A finger spins this one: it is the small four-blade rotor on the left of a toy helicopter's fin. It has no drive, must turn freely and must never come off in a child's hand.

Take the bearing's outer face as datum. The hole through the fin's boss is 5.0 mm deep, 4.2 mm wide at the datum and 4.1 at its inner end. Behind it the fin is hollow for 9.6 mm, and it can be reached from inside until the body is closed. The fin's skin lies 3.5 mm behind the datum. A tailplane passes 21 mm below the hole's axis, so the blades must stay inside that.

Indoor use, light finger loads, drops from 0.9 m. Quantity: 200,000 a year.

With so little load, the bearing can be the rotor's own stub in the moulded hole. The stub is 4 mm thick at the blades and tapers slightly to its end. It is 5.5 mm long in a 5.0 mm hole, so there is half a millimetre of end play and a screw pulled tight cannot clamp the rotor. A 2 mm tapping screw with a washer goes into the stub from inside the fin, where a child cannot reach it.

ABS, injection moulded, survives the drops. The blades reach 16 mm from the axis, 5 mm clear of the tailplane. Their backs are flat and lie on the mould's parting face. Only the front is sloped, from about 1.5 to 2.7 mm thick across each blade, so they look pitched and still draw straight out. A stepped hub 3.6 mm high finishes the middle.

The part in build123d (millimetres):

```python
"""Tail rotor."""

import math
from build123d import *

CORE_DRAFT = 0.6  # degrees, on ribs, bosses and bores
TAIL_R = 16
TAIL_BLADE_W = 5.4
TAIL_BLADE_T = 2.1
TAIL_ROOT_W = 3.8
TAIL_STUB_D, TAIL_STUB = 4, 5.5
PILOT_R = 0.9
SMALL_PILOT_R = 0.8


def outline(corners):
    """A closed wire in XY through corners (u, v) or (u, v, radius)."""
    marks = []
    for k, corner in enumerate(corners):
        at = Vector(*corner[:2])
        if len(corner) == 2:
            marks.append((at,))
            continue
        back, on = ((Vector(*corners[i % len(corners)][:2]) - at).normalized() for i in (k - 1, k + 1))
        half = math.radians(back.get_angle(on)) / 2
        run = corner[2] / math.tan(half)
        marks.append((at + back * run, at + (back + on).normalized() * corner[2] * (1 / math.sin(half) - 1), at + on * run))
    edges = []
    for mark, after in zip(marks, marks[1:] + marks[:1]):
        if len(mark) == 3:
            edges.append(Edge.make_three_point_arc(*mark))
        edges.append(Edge.make_line(mark[-1], after[0]))
    return Wire(edges)


def inset(corners, gaps):
    """The corners with each edge moved inward by its gap (one number for all)."""
    count = len(corners)
    gaps = gaps if isinstance(gaps, (list, tuple)) else [gaps] * count
    at = [Vector(*corner[:2]) for corner in corners]
    sense = math.copysign(1, sum(a.cross(b).Z for a, b in zip(at, at[1:] + at[:1])))
    inward = [Vector(0, 0, sense).cross(b - a).normalized() for a, b in zip(at, at[1:] + at[:1])]
    moved = []
    for k, corner in enumerate(corners):
        m, n, g, h = inward[k - 1], inward[k], gaps[k - 1], gaps[k]
        turn = m.cross(n).Z
        point = (corner[0] + (g * n.Y - h * m.Y) / turn, corner[1] + (h * m.X - g * n.X) / turn)
        moved.append(point + tuple(max(r - math.copysign(1, turn * sense) * min(g, h), 0.4) for r in corner[2:]))
    return moved


def both_sides(half):
    """A plan outline from its corners on one side of the X axis."""
    return [*half, *((c[0], -c[1], *c[2:]) for c in reversed(half))]


def prism(corners, start, end, draft=0, plane=Plane.XY):
    """The outline at start, drawn to end along the plane's normal; it narrows by the draft."""
    small = inset(corners, abs(end - start) * math.tan(math.radians(draft)))
    if not draft:
        return Solid.extrude(plane.offset(start) * Face(outline(corners)), plane.z_dir * (end - start))
    return Solid.make_loft([plane.offset(start) * outline(corners), plane.offset(end) * outline(small)], ruled=True)


def post(u, v, radius, start, end, draft=0, plane=Plane.XY):
    """A round of that radius at start, drawn to end along the plane's normal; it narrows by the draft."""
    foot = Plane(plane.from_local_coords((u, v, start)), x_dir=plane.x_dir, z_dir=plane.z_dir * math.copysign(1, end - start))
    length = abs(end - start)
    return Solid.make_cone(radius, radius - length * math.tan(math.radians(draft)), length, foot) if draft else Solid.make_cylinder(radius, length, foot)


def pilot(x, y, mouth, end, radius=PILOT_R, plane=Plane.XY):
    """A drafted hole for a tapping screw."""
    return post(x, y, radius + 0.03, mouth + math.copysign(0.2, mouth - end), end, CORE_DRAFT, plane)


def turned(corners, plane=Plane.XY):
    """A profile of (radius, height) corners revolved about the plane's normal."""
    return plane * Solid.revolve(Plane.XZ * Face(outline(corners)), 360, Axis.Z)


with BuildPart() as rotor:
    paddle = prism(both_sides(((2.2, TAIL_ROOT_W / 2), (6.5, TAIL_BLADE_W / 2 - 0.5), (TAIL_R, TAIL_BLADE_W / 2, 1))), 0, 3)
    with PolarLocations(0, 4):
        add(paddle.split(Plane((0, 0, TAIL_BLADE_T), z_dir=(0, -0.22, 1)), Keep.BOTTOM))
    add(turned(((0, -TAIL_STUB), (TAIL_STUB_D / 2 - 0.06, -TAIL_STUB), (TAIL_STUB_D / 2, 0), (3.4, 0), (3.3, 2.6, 0.8), (2, 2.6), (1.9, 3.6, 1), (0, 3.6))))
    add(pilot(0, 0, -TAIL_STUB, 1.8, SMALL_PILOT_R), mode=Mode.SUBTRACT)

result = rotor.part
```
